Gas bubbles up through the oil of a vacuum pump from two valves, and would throw oil out of the exhaust just above them. Something must lead it away first. Heights are from the shaft line; depths run from the front face of the pump stack toward the frame, 45 mm behind it.
- Two M4 bolts at heights of 18.4, 36.8 apart, have their heads on the stack's front face.
- The stack's plates, the front one among them, are 60 in diameter with sharp edges, so they reach a height of 30.
- Valve screw heads reach a height of 28.7, at depths of 16 and 33.5.
- The exhaust port is overhead at a depth of 5.5, with its seat at 49.4. A filter stud of 26.4 diameter may reach 16 below that seat.
- The oil stands at 32. The case's ceiling is at about 46, and its room is about 41 wide at the top.
- The gas must come out near the frame, above the oil.
- Oil at up to 80 °C. 4,000 a year.

A bent sheet under bolts that are there anyway is the cheapest answer: DC01, 1.21 thick, laser cut, with three bends. It needs no coating in oil.

The upright lies on the stack's face, with 4.5 mm holes for the two bolts and ears 48 wide round them. From its top a roof 38 wide runs back over both valves. Under the port it has to stay low: its underside is at 31.3, which clears the screw heads by 2.6 and leaves 16.9 below the seat for the 16 mm stud.

At that height the roof's underside lies in the oil, so it can't simply run on. Just past the stud, at a depth of about 20, it climbs at 45° to 38, which is 6 above the oil. The gas follows the slope up and back and leaves at the rear edge, 41 deep and 4 mm short of the frame. Then it has to turn and travel forward over the roof, where drops can settle.

The low part of the roof can't go lower, or the upright wouldn't lie flat. The bend at its top has an inside radius of 1.2 and starts at a height of 30.1, just above the front plate's sharp edge at 30. With the underside at 30.3, which would still clear the screw heads, the bend would start at 29.1 and the edge would hold the sheet 0.4 off the face. If the sheet hangs 0.25 low on its bolts, as their holes allow, the edge lifts it by only 0.01.

CAD program (FreeCAD, mm):

```python
"""Baffle, built with Y up from the shaft line and Z running back from the stack's front face. Its upright lies under the upper tie bolts. Its roof leads the gas of both reeds up and back to the frame, away from the exhaust port."""

import FreeCAD as App
import Part
from FreeCAD import Vector
from math import cos, radians, sin, tan


def polar(r, angle):
    return r * cos(radians(angle)), r * sin(radians(angle))


def square(circle):
    return [polar(circle / 2, angle) for angle in (45, 135, 225, 315)]


TIE_BOLTS, TIE_HOLE = square(52), 4.5
SHEET_T, SHEET_BEND = 1.21, 1.2
BAFFLE_W, BAFFLE_EARS, BAFFLE_FOOT, BAFFLE_L = 38, 48, 13, 41
BAFFLE_LOW, BAFFLE_ROOF, BAFFLE_STEP, BAFFLE_RISE = 31.3, 38, 19.5, 45  # low under the exhaust port, but with its bend above the front plate's edge; then well above the oil


def rounded(corners):
    """An outline through (x, y, radius) corners."""
    points = [Vector(x, y, 0) for x, y, radius in corners]
    arcs, ends = [], []
    for i, (x, y, radius) in enumerate(corners):
        corner = points[i]
        if not radius:
            arcs.append(None)
            ends.append((corner, corner))
            continue
        back = (points[i - 1] - corner).normalize()
        ahead = (points[(i + 1) % len(points)] - corner).normalize()
        angle = back.getAngle(ahead) / 2
        start = corner + back * (radius / tan(angle))
        end = corner + ahead * (radius / tan(angle))
        middle = corner + (back + ahead).normalize() * (radius / sin(angle) - radius)
        arcs.append(Part.Arc(start, middle, end).toShape())
        ends.append((start, end))
    edges = []
    for i, arc in enumerate(arcs):
        if arc:
            edges.append(arc)
        edges.append(Part.LineSegment(ends[i][1], ends[(i + 1) % len(ends)][0]).toShape())
    return Part.Face(Part.Wire(edges))


BAFFLE_HALF = [(BAFFLE_EARS / 2, BAFFLE_FOOT, 2), (BAFFLE_EARS / 2, 23, 2), (BAFFLE_W / 2, 26, 2)]
BAFFLE_RUN = (BAFFLE_ROOF - BAFFLE_LOW) / tan(radians(BAFFLE_RISE))

knee, inner, outer = BAFFLE_LOW - SHEET_BEND - 1, SHEET_BEND, SHEET_BEND + SHEET_T
half, shift = BAFFLE_HALF + [(BAFFLE_W / 2, knee, 0)], SHEET_T * tan(radians(BAFFLE_RISE / 2))
below = [(knee, 0, 0), (BAFFLE_LOW, 0, inner), (BAFFLE_LOW, BAFFLE_STEP + shift, outer), (BAFFLE_ROOF, BAFFLE_STEP + BAFFLE_RUN + shift, inner), (BAFFLE_ROOF, BAFFLE_L, 0)]
above = [(knee, -SHEET_T, 0), (BAFFLE_LOW + SHEET_T, -SHEET_T, outer), (BAFFLE_LOW + SHEET_T, BAFFLE_STEP, inner),
         (BAFFLE_ROOF + SHEET_T, BAFFLE_STEP + BAFFLE_RUN, outer), (BAFFLE_ROOF + SHEET_T, BAFFLE_L, 0)]

baffle = rounded(half + [(-x, y, r) for x, y, r in half[::-1]]).extrude(Vector(0, 0, -SHEET_T))
for x, y in TIE_BOLTS[:2]:
    baffle = baffle.cut(Part.makeCylinder(TIE_HOLE / 2, SHEET_T + 2, Vector(x, y, -SHEET_T - 1)))

profile = rounded(below + above[::-1])
profile.Placement = App.Placement(Vector(-BAFFLE_W / 2, 0, 0),
                                  App.Rotation(Vector(0, 1, 0), Vector(0, 0, 1), Vector(1, 0, 0), "XYZ"))
baffle = baffle.fuse(profile.extrude(Vector(BAFFLE_W, 0, 0))).removeSplitter()

corners = [e for e in baffle.Edges
           if e.CenterOfMass.z > BAFFLE_L - 0.01 and abs(e.CenterOfMass.x) > BAFFLE_W / 2 - 0.01]
baffle = baffle.makeFillet(2, corners)

result = baffle
Part.show(result)
```
